A quadcopter's camera tilts on this foot, which slides on the floor. Origin on the floor under the pivot, y backwards, mm.
- Pivot: M2, 5.2 up. The camera's holder has two legs, 6.5 apart and 16.4 over both, with ends of 3.3 radius. A 90 N squeeze holds the angle by friction.
- The legs need a flat stop 3 above the floor, ahead of the pivot when level and behind it at 45°.
- Floor rails 28.25 apart guide the foot. An M2 screw from below at (0, 7.3) clamps it, worked from below only.
- Posts, 6 across flats and turned anyhow, stand at (±15, −6.6); the foot slides 2 towards them.
- The lens head passes 8 from the pivot. At 45° the camera, 19 wide, slopes down from (y 10, z 3) to (y 14.5, z −1.5).
- A finger pushes with 30 N at the lens, 15 from the pivot, any way.
- 100 a year.

Friction needs broad faces, so a knuckle 6 mm wide and 9.6 mm long stands between the legs. Its round top stays within 7.2 mm of the pivot, clear of the lens. A sideways 30 N bends it at the pivot hole with 450 N mm, about 10 MPa, which PETG should bear even across its layers. It is printed on its foot, and the 2.2 mm pivot hole is drilled.

The foot is 3 mm thick, the height of the stops, with a hollow of 3.6 mm radius for each leg's end. It is 28 mm wide along the rails and narrows to 21 mm in front, which clears the posts by 0.3 mm at the end of the slide.

A notch 20 mm wide makes way for the tilted camera. The sides run on past it to y = 16.2. With them, the worst push at full tilt, backwards and slightly up, pulls the clamp screw with about 59 N; a foot that ended at the notch would make it 113 N. A hexagon pocket keeps the screw's nut from turning.

The model, in FreeCAD:

```python
"""Camera base."""

import math
import FreeCAD as App
import Part
from FreeCAD import Vector

M2_CLEAR = 2.4
NUT_POCKET_AF, NUT_LEAD_IN = 4.1, 0.3  # the nut is pushed into a pocket and can't turn
LEAD_IN = 0.4
CAMERA_W = 19
CAMERA_ROOM = CAMERA_W + 1
PIVOT_H = 5.2
PIVOT_HOLE_D = 2.2
BASE_T, BASE_CORNER_R = 3, 1
BASE_W, BASE_L = 28, 21  # its sides run back past the camera, along the rails
BASE_FRONT_W, BASE_SHOULDER_L = 21, 6  # the front clears the posts however they are turned
NOTCH_Y, NOTCH_EDGE_H = 9.5, 1  # between the sides, the foot ends in a slope under the tilted camera
KNUCKLE_W, KNUCKLE_L, KNUCKLE_H = 6, 9.6, 12.4
LEG_HOLLOW_R = 3.6  # room for the legs' round ends
BASE_SCREW_Y = 7.3
BASE_NUT_DEPTH = 1.8
TILT_MAX = 45  # the holder's legs meet the foot before the camera meets anything


def hexagon(flat_r, z):
    """A hexagonal wire around the base screw, with a corner on +x."""
    r = flat_r / math.cos(math.radians(30))
    points = [Vector(r * math.cos(math.radians(60 * i)), BASE_SCREW_Y + r * math.sin(math.radians(60 * i)), z)
              for i in range(6)]
    return Part.makePolygon(points + points[:1])


nose = KNUCKLE_L / 2
side = [(BASE_FRONT_W / 2, -nose), (BASE_W / 2, BASE_SHOULDER_L - nose), (BASE_W / 2, BASE_L - nose)]
notch_end = NOTCH_Y + (BASE_T - NOTCH_EDGE_H) / math.tan(math.radians(TILT_MAX))

# knuckle, with a lead-in for the holder's legs
x = -KNUCKLE_W / 2
a, b = Vector(x, -nose, 0), Vector(x, nose, 0)
c, d = Vector(x, nose, KNUCKLE_H - nose), Vector(x, -nose, KNUCKLE_H - nose)
profile = Part.Wire([
    Part.LineSegment(a, b).toShape(),
    Part.LineSegment(b, c).toShape(),
    Part.Arc(c, Vector(x, 0, KNUCKLE_H), d).toShape(),
    Part.LineSegment(d, a).toShape(),
])
knuckle = Part.Face(profile).extrude(Vector(KNUCKLE_W, 0, 0))
knuckle = knuckle.makeChamfer(LEAD_IN, [e for e in knuckle.Edges
                                        if abs(e.CenterOfMass.x) > KNUCKLE_W / 4 and e.CenterOfMass.z > BASE_T])

outline = [Vector(x, y, 0) for x, y in side] + [Vector(-x, y, 0) for x, y in reversed(side)]
foot = Part.Face(Part.makePolygon(outline + outline[:1])).extrude(Vector(0, 0, BASE_T))
foot = foot.makeFillet(BASE_CORNER_R, [e for e in foot.Edges if e.BoundBox.ZLength > BASE_T / 2])
base = foot.fuse(knuckle).removeSplitter()
base = base.makeChamfer(LEAD_IN, [e for e in base.Edges if e.CenterOfMass.z < 0.001])

# notch for the camera
points = [Vector(-CAMERA_ROOM / 2, y, z) for y, z in [
    (NOTCH_Y, BASE_T), (notch_end, NOTCH_EDGE_H), (notch_end, 0), (BASE_L, 0), (BASE_L, BASE_T)]]
notch = Part.Face(Part.makePolygon(points + points[:1])).extrude(Vector(CAMERA_ROOM, 0, 0))
base = base.cut(notch)

# a hollow under each leg
for x in (KNUCKLE_W / 2, -CAMERA_ROOM / 2):
    base = base.cut(Part.makeCylinder(LEG_HOLLOW_R, (CAMERA_ROOM - KNUCKLE_W) / 2,
                                      Vector(x, 0, PIVOT_H), Vector(1, 0, 0)))

# pocket for the nut, with its lead-in
lead_in = Part.makeLoft([hexagon(NUT_POCKET_AF / 2 + NUT_LEAD_IN, BASE_T),
                         hexagon(NUT_POCKET_AF / 2, BASE_T - NUT_LEAD_IN)], True, True)
base = base.cut(lead_in)
pocket = Part.Face(hexagon(NUT_POCKET_AF / 2, BASE_T)).extrude(Vector(0, 0, -BASE_NUT_DEPTH))
base = base.cut(pocket)

base = base.cut(Part.makeCylinder(PIVOT_HOLE_D / 2, BASE_W, Vector(-BASE_W / 2, 0, PIVOT_H), Vector(1, 0, 0)))
base = base.cut(Part.makeCylinder(M2_CLEAR / 2, BASE_T + 2, Vector(0, BASE_SCREW_Y, -1)))

result = base.removeSplitter()
Part.show(result)
```
